Between a drone motor and its propeller we need a spacer. The motor's top face is 30 mm across, with four M3 threads on an 18 mm circle and a 4 mm pilot shaft that rises 17 mm from the centre. The propeller is carbon; its flat hub is 27 mm across and 7 mm thick, with matching holes. Long M3 screws go down through everything.

The blades' roots must stay at least 7 mm above the motor. The motor pulls up to 106 N, gives 2.9 N m and turns at up to 6,292 rpm, so balance counts. Four go on each aircraft, 800 a year, outdoors in dust and dew.

At 6,292 rpm I want a part that is round about its own bore, so it is turned from 6061-T6 bar and drilled in a jig. The bore is 4.1 mm, a close fit on the 4 mm pilot.

Height comes from the blades. At 8.5 mm, their roots stay more than 8 mm above the motor.

The foot is a flange 28 mm across and 2.5 mm thick, which uses most of the motor's 30 mm face. Above it the body narrows to 24 mm to save weight. The four 3.4 mm holes on the 18 mm circle reach out to 21.4 mm, so 1.3 mm of wall remains outside them.

The load is small: 2.9 N m at 9 mm radius is 322 N, or 81 N for each screw, even with no help from friction. The upper outer edges have 0.5 mm chamfers, and the part is anodised, as it touches carbon.

CAD program (build123d, mm):

```python
"""Propeller seat."""

import math
from build123d import *

M3_CLEAR = 3.4
LEAD_IN = 0.5
PROP_PCD = 18
SEAT_H, SEAT_D, SEAT_WAIST, SEAT_FLANGE, PILOT_CLEAR = 8.5, 28, 24, 2.5, 4.1


def ring_of(diameter, count=4, start=45):
    return [(diameter / 2 * math.cos(a), diameter / 2 * math.sin(a)) for a in (math.radians(start + 360 * k / count) for k in range(count))]


def lathe_form(points):
    """A sketch of (radius, z) corners, to revolve about z."""
    with BuildSketch(Plane.XZ) as form:
        with BuildLine():
            Polyline(*points, close=True)
        make_face()
    return form.sketch


SEAT_FORM = [(SEAT_D / 2, 0), (SEAT_D / 2, SEAT_FLANGE - LEAD_IN), (SEAT_D / 2 - LEAD_IN, SEAT_FLANGE), (SEAT_WAIST / 2, SEAT_FLANGE),
             (SEAT_WAIST / 2, SEAT_H - LEAD_IN), (SEAT_WAIST / 2 - LEAD_IN, SEAT_H)]
form = SEAT_FORM

with BuildPart() as disc:
    revolve(lathe_form([(PILOT_CLEAR / 2, 0), *form, (PILOT_CLEAR / 2, form[-1][1])]), Axis.Z)
    with Locations(*ring_of(PROP_PCD)):
        Hole(M3_CLEAR / 2)

result = disc.part
```
